An 8 g camera on a quadcopter, whose lens face is 13 mm from its tilt axis, must tilt through 60 degrees under a fingertip, stay put at six times its weight, and be shielded from motor vibration. One damper on each side does all three: 800 a year.

The datum is the tilt axis where it meets the upright's inner face. The upright has a through opening, 3 mm in radius round the axis, which widens to an arc of 8.2 mm radius over a 60 degree sector; past each edge of the sector it is rounded, 3 mm in radius about a point on that edge 5.2 mm from the axis. The camera's flank is 1.0 mm away from the upright. Two shoulder screws, 3 mm in diameter, seat on the camera: one on the axis, one 5.2 mm from it that travels the 60 degrees. Their 5 mm heads bear on your outer face, 2.0 mm inside the opening.

The damper has to stop the tilt at both ends as well.

Friction has to beat 8 g x 6, or 0.47 N, acting at most about 13 mm out: 6 N mm. I mould the damper in silicone, which grips, damps and recovers its shape.

A 2 mm plug fills the upright's opening, and a lip 1 mm wider all round keeps it from passing through. The lip is 0.8 mm thick, so it stays 0.2 mm off the camera. Only a ring of 3.4 mm radius round the axis touches. It stands 1.3 mm proud in a 1.0 mm gap, so the screw squeezes 3.3 mm of rubber by 0.3 mm. With a modulus near 5.3 MPa on 29 mm² that is about 14 N. Two dampers then give some 70 N mm, to be tested: ample to hold, yet easy to push.

The travelling screw runs in a curved slot 3.1 mm wide, and the slot's ends are the tilt stops. The shape is symmetrical, so one mould serves both sides.

The part in build123d (millimetres):

```python
"""Camera damper. The plug, above z = 0, sits in the cage side; the ring on its lip is squeezed against the camera."""

import math
from build123d import *

shoulder_d = 3
cage_in = 10.5
camera_w = 19
tilt_range = (0, 60)
lock_r = 5.2  # from the pivot screw back to the screw that runs in the damper's slot
tilt_sweep = tilt_range[1] - tilt_range[0]
damper_r, damper_lip, damper_plug, damper_squeeze = 3, 1, 2, 0.3
friction_r, lip_play = 3.4, 0.2  # only this ring presses on the camera: about 14 N a side, 70 N mm in all
damper_gap = cage_in - camera_w / 2
damper_hole = shoulder_d + 0.1


def teardrop(radius, plane):
    """The damper's outline: round the pivot, and round the lock screw's sweep."""
    reach = lock_r + radius
    half = math.radians(tilt_sweep / 2)
    with BuildSketch(plane) as drop:
        with BuildLine():
            CenterArc((0, 0), reach, -tilt_sweep / 2, tilt_sweep)
            for side in (1, -1):
                end = Vector(math.cos(half), side * math.sin(half))
                out = Vector(-math.sin(half), side * math.cos(half)) * radius
                RadiusArc(end * reach, end * lock_r + out, -side * radius)
                Line(end * lock_r + out, out)
            ThreePointArc(out, (-radius, 0), (out.X, -out.Y))
        make_face()
    return drop.sketch


with BuildPart() as damper:
    extrude(teardrop(damper_r, Plane.XY), amount=damper_plug, dir=(0, 0, 1))
    extrude(teardrop(damper_r + damper_lip, Plane.XY), amount=damper_gap - lip_play, dir=(0, 0, -1))
    with BuildSketch():
        Circle(friction_r)
    extrude(amount=-damper_gap - damper_squeeze)
    with BuildSketch():
        Circle(damper_hole / 2)
        SlotArc(Edge.make_circle(lock_r, start_angle=-tilt_sweep / 2, end_angle=tilt_sweep / 2), damper_hole)
    extrude(amount=damper_plug, both=True, mode=Mode.SUBTRACT)

result = damper.part
```
